A cartridge cap has a groove in its top in which a lid slides out backward. The groove is open above; this part has to keep the lid in it.

Datum: the cap's top face and its middle. The cap is 39 mm wide and 86 mm long. Its groove is 29 mm wide. The lid's lower plate is 28.4 mm wide and ends 0.4 mm below the cap's top. Its raised middle is 24 mm wide, begins 36 mm ahead of the cap's middle, runs to the back edge, and stands 3 mm above the cap. Lid and keeper should finish flush.

With the lid off, badges 23 mm wide are filled through the same opening. The cap has four 1.75 mm pilot holes at x = ±16.8, y = -26 and 37 mm.

If a full cartridge is turned over, the lid pushes out with about 10 N. 30 a year.

The lid needs a roof over both edges and free way out at the back, so the keeper is a flat U with the cap's outline, 39 x 86 mm. Sheet acetal 3 mm thick makes it flush with the lid and lets the lid slide under it without grease.

The opening is 24.6 mm wide. That gives the lid's raised part 0.6 mm of play, passes a 23 mm badge, and still covers 2.2 mm of the groove on each side. Ten newtons on two arms of that thickness is nothing.

In front, a 7 mm bridge joins the arms and stops the lid. The arms are 7.2 mm wide. Their four 2.5 mm holes follow the cap's pilots, for small tapping screws.

The outline is laser cut, as a flat part needs no more; the small holes are drilled in a jig to keep them round.

The part in build123d (millimetres):

```python
"""Lid keeper. A U, open at the back, that roofs the lid's groove; badges are filled between its arms."""

from build123d import *

Z = Vector(0, 0, 1)
SIDES = (-1, 1)
DRILL_POINT = 0.3  # height of a 118 degree point, in diameters
BORE_W = 25
BORE_L = 72
CAP_W = 39
CAP_L = 86
KEEPER_T, KEEPER_X, KEEPER_Y, KEEPER_WAY = 3, 16.8, (-26, 37), BORE_W - 0.4
HOLES = []  # each hole that has been drawn, for the drill lists


def across(width):
    return -width / 2, width / 2


def turned(outline, points=((0, 0, 0),), way=Z, mode=Mode.ADD):
    """An outline of (radius, distance) revolved about an axis through each point."""
    solid = Solid.revolve(Face(Wire.make_polygon([(r, 0, z) for r, z in outline])), 360, Axis.Z)
    with Locations(*[Plane(p, z_dir=way) for p in points]):
        add(solid, mode=mode)


def outline(points, radius=0):
    with BuildSketch() as s:
        with BuildLine():
            Polyline(*points, close=True)
        make_face()
        if radius:
            fillet(s.vertices(), radius)
    return s.sketch


def oblong(a, b, radius=0):
    return outline([(a[0], b[0]), (a[1], b[0]), (a[1], b[1]), (a[0], b[1])], radius)


def hole(points, way, wall, **sizes):
    turned([(0, 0), *wall], points, way, Mode.SUBTRACT)
    HOLES.extend({"at": Vector(p), "way": way, **sizes} for p in points)


def bottom(d, depth, through):
    return [(d / 2, depth), (0, depth + (0 if through else DRILL_POINT * d))]


def drilled(points, way, d, depth, through=True):
    hole(points, way, [(d / 2, 0), *bottom(d, depth, through)], d=d, depth=depth, through=through)


KEEPER_HOLES = [(s * KEEPER_X, y) for s in SIDES for y in KEEPER_Y]

with BuildPart() as p:
    with BuildSketch():
        RectangleRounded(CAP_W, CAP_L, 2)
        add(oblong(across(KEEPER_WAY), (-BORE_L / 2, CAP_L), 1), mode=Mode.SUBTRACT)
    extrude(amount=KEEPER_T)
    drilled([(x, y, KEEPER_T) for x, y in KEEPER_HOLES], -Z, 2.5, KEEPER_T)

result = p.part
```
